This member ties together the two long side tubes of a machine table. The side tubes are 100 mm high and 1,450 mm apart inside; all top faces should be level, and so should the undersides.

Measure from one side tube's inner face. At 217 mm a bearing stand is welded on top. Its foot is 280 mm long, and its ribs are 60 mm deep across the member. The bearing's axis lies 138 mm above the member's mid-height. With a full load, the stand brings 5 kN down and 9 kN lengthwise, reversing as a crank turns.

Two of the four positions carry such a stand. Of the others, one carries an electrical cabinet and the last only ties the side tubes. We want one part for all four.

Used indoors. 240 a year.

The stand sets the size. Its downward force bends the member with 5 kN x 217 x 1,233 / 1,450 = 0.92 kN m. The lengthwise force acts 138 mm up and adds 9 x 0.138 x 1,233 / 1,450 = 1.06 kN m at the same place.

A 60 x 100 x 5 mm rectangular tube in S355, on edge, has a section modulus of about 36,000 mm³, so it sees about 55 MPa. That is low, as it should be beside welds under reversing load.

The 100 mm height brings both faces level with the side tubes. The 60 mm width matches the depth of the ribs, but they bear only on the flat 40 mm between its 10 mm corner radii, so their welds must run on and fill the gap over each corner. A closed section also resists the twist from a stand that is not centred on it.

It is sawn square to 1,450 mm and has no holes, so all four positions take the same piece.

The model, in FreeCAD:

```python
"""Cross tube. It runs along z from one side tube's inner face, at z = 0; y is up in the table."""

import FreeCAD as App
import Part
from FreeCAD import Vector

FRAME_INSIDE = 725


def rounded_bar(w, h, length, radius):
    """A bar centred on the z axis, with its long edges rounded."""
    box = Part.makeBox(w, h, length, Vector(-w / 2, -h / 2, 0))
    return box.makeFillet(radius, [e for e in box.Edges if e.BoundBox.ZLength > length / 2])


def tube(w, h, wall, length, corner=2):  # corner: the outside radius, in walls
    outside = rounded_bar(w, h, length, corner * wall)
    inside = rounded_bar(w - 2 * wall, h - 2 * wall, length, (corner - 1) * wall)
    return outside.cut(inside)


result = tube(60, 100, 5, 2 * FRAME_INSIDE)
Part.show(result)
```
